- Carries the rotor of a drone's direct-drive motor in two ball bearings.
- Datum: upper face of the rotor cap, z = 0, up positive.
- Rotor cap: 11.97 mm bore from z = 0 to -8.2. Thrust must not pull it off the shaft.
- Bearings 6001, 12 mm bore: z = -9 to -17 and -29 to -37. The shaft has to slide through them, as a spring washer between the upper one and the rotor cap preloads them with 25 N.
- Retaining ring DIN 471, 12 x 1, bears on the lower bearing's underside.
- Propeller hub: sits on the cap, with a recess 16.05 mm across and 2.4 mm deep that needs centring.
- Free room ends at z = -42.5.
- Loads: 130 N upward at up to 4,000 rpm. The motor's torque doesn't pass through the shaft.
- Spray mist. 800 a year.

Mist rules out plain steel, and the bearing seats need a hard surface, so I use stainless 420: turned, hardened and ground.

The body is 11.99 mm throughout, but for two grooves. That slides through the bearings' 12 mm bores and presses into the cap's 11.97 mm bore, so one ground diameter does both.

A head 16 mm across and 2 mm high lies on the cap. It takes the cap's upward pull, so thrust doesn't depend on the press fit. The same head centres the propeller hub in its recess, with 0.05 mm of play.

Thrust leaves through the retaining ring. The spring washer pushes the cap up too, so the ring carries 130 + 25 = 155 N. Its groove is 11.5 mm across and 1.1 mm wide, placed so that the ring touches the lower bearing. The groove's shoulder has about 9 mm², so 155 N press on it with 17 MPa.

The shaft runs on 2 mm below the groove to support that shoulder, and ends at z = -40, 2.5 mm short of the room's end. It is 42 mm long, with 0.5 mm chamfers.

A grinding wheel can't make a sharp corner under the head: the radius that it leaves would catch on the edge of the cap's bore and hold the head off the cap. So the body has a relief groove there, 2 mm wide and 0.3 mm deep, turned before hardening. The groove's own corner has a radius of 0.2 mm, which ends 0.09 mm inside the edge of the bore. Below the groove the cap still grips the body over 6.2 mm.

The part in CadQuery (millimetres):

```python
"""Motor shaft. Here z = 0 lies 45 mm below the brief's datum, the rotor cap's upper face; up is positive in both."""

import cadquery as cq

BELL_TOP = 45
SHAFT_D = 12
JOURNAL_D = SHAFT_D - 0.01
LOWER_BEARING_Z = 8
SHAFT_END, SHAFT_HEAD_D, SHAFT_HEAD_H, GROOVE_D, GROOVE_W, CLIP_T = 5, 16, 2, 11.5, 1.1, 1  # DIN 471
LEAD_IN = 0.5
RELIEF_W, RELIEF_DEPTH, RELIEF_R = 2, 0.3, 0.2  # the grinding wheel runs out here, under the head


def half_section(points):
    """The outline (radius, height) of a turned piece, to be revolved about Z."""
    return cq.Workplane("XZ").polyline(points).close()


CLIP_GROOVE_TOP = LOWER_BEARING_Z - CLIP_T + GROOVE_W

r, head, top = JOURNAL_D / 2, SHAFT_HEAD_D / 2, BELL_TOP + SHAFT_HEAD_H
shaft = half_section([
    (0, SHAFT_END),
    (r - LEAD_IN, SHAFT_END),
    (r, SHAFT_END + LEAD_IN),
    (r, BELL_TOP - RELIEF_W),
    (r - RELIEF_DEPTH, BELL_TOP - RELIEF_W),
    (r - RELIEF_DEPTH, BELL_TOP),
    (head, BELL_TOP),
    (head, top - LEAD_IN),
    (head - LEAD_IN, top),
    (0, top),
]).revolve(360, (0, 0), (0, 1))

clip_groove = (
    cq.Workplane("XY")
    .workplane(offset=CLIP_GROOVE_TOP)
    .circle(r + 1)
    .circle(GROOVE_D / 2)
    .extrude(-GROOVE_W)
)

result = (
    shaft.cut(clip_groove)
    .edges("%CIRCLE")
    .filter(lambda e: e.radius() < r and abs(e.Center().z - BELL_TOP) < 0.01)
    .fillet(RELIEF_R)
)
```
